A milling robot's connector box stands in foam dust, and its socket panel has to close dust-tight. This part seals the panel to the box.

- Panel: flat, 264 × 326 mm. Datum is its centre, with x along the 264 mm.
- It is screwed down on six standoffs of Ø7.1 at x = ±114, y = −100, 0 and 100. They leave a gap of 2 mm all round.
- Box rim: along the two ends in x, folded lips whose inner edges are at x = ±102. Along the two sides, bare sheet edges 3 mm thick, from y = ±160 to ±163.
- Socket inserts pass through within x = ±56 and y = ±118.
- The panel is taken off for service and refitted.
- 3,000 a year.

The rim is partly folded lip and partly bare sheet edge, so the seal must be soft enough to make up for uneven metal. I use closed-cell foam 3 mm thick. The standoffs stop the panel at 2 mm, so the foam is always squeezed by a third, however hard the screws are driven.

The outline follows the panel, 264 × 326 mm with 6 mm corners. One window of 208 × 310 mm clears all the sockets. It leaves 28 mm on the lips, enough to surround the standoffs, and 8 mm along the sides, which covers the 3 mm edges with some to spare for misplacing.

The six holes are 7.5 mm, 0.4 over the standoffs, so the gasket drops on and is held in place by them. A flat shape with plain holes is cut in one stroke with a steel-rule die.

The part in CadQuery (millimetres):

```python
"""Panel gasket."""

import cadquery as cq


def grid(us, vs):
    return [(u, v) for u in us for v in vs]


TOWER_WIDTH = 326
SHEET = 3
BOX_WIDTH = TOWER_WIDTH - 2 * SHEET
PANEL_SIZE = (264, BOX_WIDTH + 2 * SHEET)
PANEL_FOAM = 3
STANDOFF_HOLE = 7.1
BOX_LIP_HOLES = grid((-114, 114), (-100, 0, 100))


def plate(length, width, thickness, radius):
    """A plate with rounded corners that stands on the XY plane."""
    return (
        cq.Workplane("XY")
        .box(length, width, thickness, centered=(True, True, False))
        .edges("|Z")
        .fillet(radius)
    )


window = plate(PANEL_SIZE[0] - 56, BOX_WIDTH - 10, PANEL_FOAM, 6)

result = (
    plate(*PANEL_SIZE, PANEL_FOAM, 6)
    .cut(window)
    .cut(cq.Workplane("XY").pushPoints(BOX_LIP_HOLES).circle((STANDOFF_HOLE + 0.4) / 2).extrude(PANEL_FOAM))
)
```
